- The flat deck under a helicopter's two cross tubes. The payload and a nose camera hang from it.
- Datum: the rotor axis; x forward, y left.
- Tube clamps press on its top face, with M3 bolts at x = 173 ± 15.5 and −69 ± 15.5, y = ±44. Each clamp is 8 mm wide in y.
- Payload hangers below: M3 screws at x = −52 and 157, y = ±71.
- Camera: two M2.5 screws at x = 212, y = ±10; its leads come up at x = 201, y = 0.
- Payload leads rise at x = 72, y = 0.
- Load: 8 kg at 3 g, shared by four hangers, so 59 N each.
- Every gram counts.
- Number needed: 60 a year.

All the interfaces lie in one plane, so this is a flat plate. I rout it from 3 mm phenolic laminate, which weighs about half as much as aluminium and needs only a cutter path.

The hangers sit outboard of the clamps. They pull the plate down, away from the clamps, so it hangs on the clamp bolts' nuts. From the bolts at y = 44 the lever is 27 mm, so each hanger bends the plate with 59 × 27 = 1,590 N mm. If 40 mm of width carries it, less a 3.2 mm bolt hole, the section modulus is 36.8 × 3² / 6 = 55 mm³ and the stress is 1,590 / 55 = 29 MPa, which the laminate stands.

The outline follows the loads: four tabs reach y = ±79 round the hangers, and a narrow nose runs forward to the camera. An 8 mm hole passes the camera's leads.

Between the clamps the plate only has to keep its shape. Eight triangular windows leave two diagonal crosses with struts 10 mm wide. They save weight, stiffen against skewing better than square windows would, and let the payload leads through. Window corners have a 3.5 mm radius for the cutter.

The model, in CadQuery:

```python
"""Deck plate."""

import math
import cadquery as cq


def grid(xs, ys):
    return [(x, y) for x in xs for y in ys]


def both(value):
    return (value, -value)


def symmetric(left):
    """An outline from its left half."""
    return [*left, *((x, -y) for x, y in left[::-1])]


CLEAR = {2: 2.2, 2.5: 2.7, 3: 3.2, 4: 4.3, 5: 5.3, 6: 6.4}
SIDES = (1, -1)  # left, right
LEG_X = (173, -69)
PLATE_T = 3
CLAMP_Y = 44
CLAMP_BOLT = 15.5
CLAMP_BOLTS = grid([x + d for x in LEG_X for d in both(CLAMP_BOLT)], both(CLAMP_Y))
ROD_Y = 71
HANGERS = grid((-52, 157), both(ROD_Y))
GIMBAL_X = 212
GIMBAL_SCREWS = grid([GIMBAL_X], both(10))


def prism(points, radius):
    """A polygon with rounded corners, as thick as the plate."""
    return cq.Workplane("XY").polyline(points).close().extrude(PLATE_T).edges("|Z").fillet(radius)


def truss(x0, x1, half, web=5):
    """Four triangular windows that leave a diagonal cross."""
    mid, dy = (x0 + x1) / 2, web * math.hypot(1, 2 * half / (x1 - x0))
    dx = dy * (x1 - x0) / (2 * half)
    return [*([(x0 + dx, s * half), (x1 - dx, s * half), (mid, s * dy)] for s in SIDES),
            *([(x, half - dy), (x, dy - half), (mid + way * dx, 0)] for x, way in ((x0, -1), (x1, 1)))]


edge = symmetric([(-92, 52), (-62, 79), (-40, 79), (-20, 60), (125, 60), (145, 79), (167, 79), (196, 52), (196, 20), (GIMBAL_X + 18, 18)])

result = prism(edge, 5)
for window in [*truss(-66, 46, 42), *truss(58, 170, 42)]:
    result = result.cut(prism(window, 3.5))

result = (
    result.faces(">Z").workplane(origin=(0, 0, PLATE_T))
    .pushPoints([*CLAMP_BOLTS, *HANGERS]).hole(CLEAR[3])
    .pushPoints(GIMBAL_SCREWS).hole(CLEAR[2.5])
    .pushPoints([(GIMBAL_X - 11, 0)]).hole(8)
)
```
